The lid of a cleaning robot should snap shut and open with one finger. Datum: underside of the lid's liner, and the rear edge of the fixed steel keeper; rearward and up are plus.

The keeper's underside is at height −13 and it is 3 thick. The latch slides under the liner on two 6 mm posts, 2.4 long, at −49 and −13, each closed by a 9 mm washer. A finger pushes it rearward by 5 through a 38 mm wide notch in the lid's front, at −66. A small spring of 6 mm diameter at height −7 pushes it forward again; its front end is at +7. Below the lid the latch enters a slot 40 wide, from −1 to +25.

If someone lifts the loaded machine by its handle, the latch holds 270 N. Wet hands, detergent; 4,000 a year.

One folded strip can be slide, finger edge and hook together. I use 2 mm stainless 304, 36 wide, so it passes the 40 mm slot. It is painted black, as its front edge shows in the notch.

The flat part lies under the liner with 0.2 of play above and below. Two slots, 6.3 × 11, give exactly 5 mm of travel on the posts. Behind the keeper the strip turns down, and the spring presses on that web. Its end folds forward and up at 45 degrees, so the sloping underside rides over the keeper when the lid drops and pushes the latch back by itself.

At rest the tip reaches 4.5 mm under the keeper; pushed back 5, it clears by 0.5. In a lift, 270 N acts about 9 mm from the web: 2.5 Nm on a modulus of 36 × 4 / 6 = 24 mm³ gives roughly 100 MPa, half the yield. The front corners are rounded to 3 mm for the finger.

The model, in OpenSCAD:

```openscad
// Lid latch. The liner's underside is at z = 521 and the keeper's rear edge at y = -155; +y is rearward, +z up.

$fn = 96;
eps = 0.01;

WALL = 3;
HOOD_Z = 514;
LINER_Z = 521;
LATCH_POSTS = [-204, -168];
LATCH_HOOK = -150;
LATCH_HALF = 18;
LATCH_TRAVEL = 5;
LIGHT = 3;
KEEPER_Z = HOOD_Z - WALL - LIGHT;

LATCH_T = 2;
LATCH_FOLD = [
    [LATCH_HOOK - 9.5, KEEPER_Z - 1.8],
    [LATCH_HOOK + 2, KEEPER_Z - 13.3],
    [LATCH_HOOK + 2, LINER_Z - 0.2],
    [-220, LINER_Z - 0.2]
];
CORNER_R = 3;
SLOT_W = 6.3;
SLOT_L = 6 + LATCH_TRAVEL;

function polar(r, a) = r * [cos(a), sin(a)];

// Direction of the fold line's leg from a to b, in degrees.
function way(a, b) = atan2(b[1] - a[1], b[0] - a[0]);

// Arc of radius r in the left-hand bend at p, between legs running at angles a and b;
// outer is the radius that touches the fold line.
function bend(p, a, b, outer, r) =
    let (
        u = polar(1, a + 90),
        v = polar(1, b + 90),
        c = p + (u + v) * outer / (1 + u * v),
        n = ceil((b - a) * $fn / 360)
    )
    [for (k = [0:n]) c + polar(r, a - 90 + (b - a) * k / n)];

// One face of the strip, at depth d to the left of the fold line.
function side(line, outer, d) =
    let (last = len(line) - 1)
    [
        line[0] + polar(d, way(line[0], line[1]) + 90),
        for (i = [1:last - 1])
            each bend(line[i], way(line[i - 1], line[i]), way(line[i], line[i + 1]), outer, outer - d),
        line[last] + polar(d, way(line[last - 1], line[last]) + 90)
    ];

// A strip 2 x half wide, bent to the left along the fold line (y, z), with inner radius r.
module folded(line, half, t, r) {
    near = side(line, r + t, 0);
    far = side(line, r + t, t);
    rotate([90, 0, 90])
        linear_extrude(height = 2 * half, center = true)
            polygon(concat(near, [for (i = [len(far) - 1:-1:0]) far[i]]));
}

// Waste outside the rounded corner at +x on the front edge.
module corner_cut() {
    translate([LATCH_HALF - CORNER_R, LATCH_FOLD[3][0] + CORNER_R, LINER_Z - 3])
        linear_extrude(height = 3)
            difference() {
                translate([0, -CORNER_R - eps])
                    square([CORNER_R + eps, CORNER_R + eps]);
                circle(r = CORNER_R);
            }
}

module slot() {
    linear_extrude(height = 3)
        hull()
            for (s = [-1, 1])
                translate([0, s * (SLOT_L - SLOT_W) / 2])
                    circle(d = SLOT_W);
}

difference() {
    folded(LATCH_FOLD, LATCH_HALF, LATCH_T, LATCH_T);

    corner_cut();
    mirror([1, 0, 0]) corner_cut();

    for (y = LATCH_POSTS)
        translate([0, y - LATCH_TRAVEL / 2, LINER_Z - 3])
            slot();
}
```
